Each leg of a reach truck has an upright plate on its inner side that runs past the load wheel and holds the inner end of its axle. Taking x from the drive end, y from the centre line and z from the floor: the inner face is at y = 505 and carries a roller rail (z = 142 to 290) up to x = 1764. A leg tube, z = 70 to 290, is welded to the outer face from x = 565 to 1490. The plate starts at x = 565 too, where it is welded to the front of the bulkhead. The axle is 40 mm thick, at x = 1650 and z = 142.5, and loads the plate with up to 12.7 kN. The wheel's side is at y = 517.5. A housing roof leaves 334 mm of height from x = 1600 to 1778 and slopes to 265 at x = 1835, where a nose plate is welded on. Make 600 a year, half of them for each side.

Between the rail's back and the wheel there are only 12.5 mm, so this is a flat plate, 10 mm thick, which leaves 2.5 mm for a shim beside the wheel. It is S355, laser-cut with its axle hole and welded to bulkhead, tube, rail and nose.

Past the end of the tube the plate works as a cantilever. 12.7 kN at 160 mm makes 2.0 kN m, and a section of 220 x 10 mm carries that at 25 MPa. The axle hole is 40.3 mm, so the axle slides in after welding. Even if a chamfered axle end bears on only 7 mm of the thickness, it presses the plate with just 45 MPa.

One piece runs the full 1270 mm from the bulkhead to the nose, so the rail has an unbroken backing as the rollers pass the end of the tube. Over the wheel the top edge rises to 334 mm and follows the roof, which closes the housing on its inner side but for a gap of up to 6 mm along the slopes. The plate is symmetrical through its thickness and serves both legs.

CAD program (OpenSCAD, mm):

```openscad
// Leg web. x and z are the truck's; y = 0 is the plate's inner face, which lies at y = 505 on the left leg.

$fn = 96;

BELLY_Z = 70;
LEG_TOP = 290;
BULKHEAD_X = 545;
BULKHEAD_T = 20;
LEG_X = BULKHEAD_X + BULKHEAD_T;
LEG_END = 1490;
NOSE_X = 1835;
LEG_WEB_T = 10;
TIP_TOP = 338;
TIP_T = 4;
AXLE_X = 1650;
LOAD_D = 285;
AXLE_D = 40;

function unit(v) = v / norm(v);
function xy(c) = [c[0], c[1]];

// Arc of radius r in the convex corner p between its neighbours a and b, counterclockwise.
function corner_arc(a, p, b, r, steps = 24) =
    let (
        u = unit(a - p),
        w = unit(b - p),
        half = acos(u * w) / 2,
        centre = p + unit(u + w) * r / sin(half),
        start = atan2(u[0], -u[1]),
        sweep = 180 - 2 * half
    )
    [for (i = [0 : steps])
        let (t = start + sweep * i / steps)
        centre + r * [cos(t), sin(t)]];

// A face through corners [u, v] or [u, v, radius], counterclockwise.
module outline(corners) {
    n = len(corners);
    polygon([
        for (i = [0 : n - 1])
            let (c = corners[i])
            each len(c) == 3
                ? corner_arc(xy(corners[(i + n - 1) % n]), xy(c), xy(corners[(i + 1) % n]), c[2])
                : [c]
    ]);
}

// Outline of the plates on both sides of a load wheel, under the tip housing's roof.
module wheel_arch(start) {
    top = TIP_TOP - TIP_T;
    difference() {
        outline([
            [start, BELLY_Z],
            [NOSE_X, BELLY_Z],
            [NOSE_X, 255],
            [1778, top, 20],
            [1600, top, 20],
            [LEG_END + 14, LEG_TOP],
            [start, LEG_TOP]
        ]);
        translate([AXLE_X, LOAD_D / 2])
            circle(d = AXLE_D + 0.3);
    }
}

translate([0, LEG_WEB_T, 0])
    rotate([90, 0, 0])
        linear_extrude(height = LEG_WEB_T)
            wheel_arch(LEG_X);
```
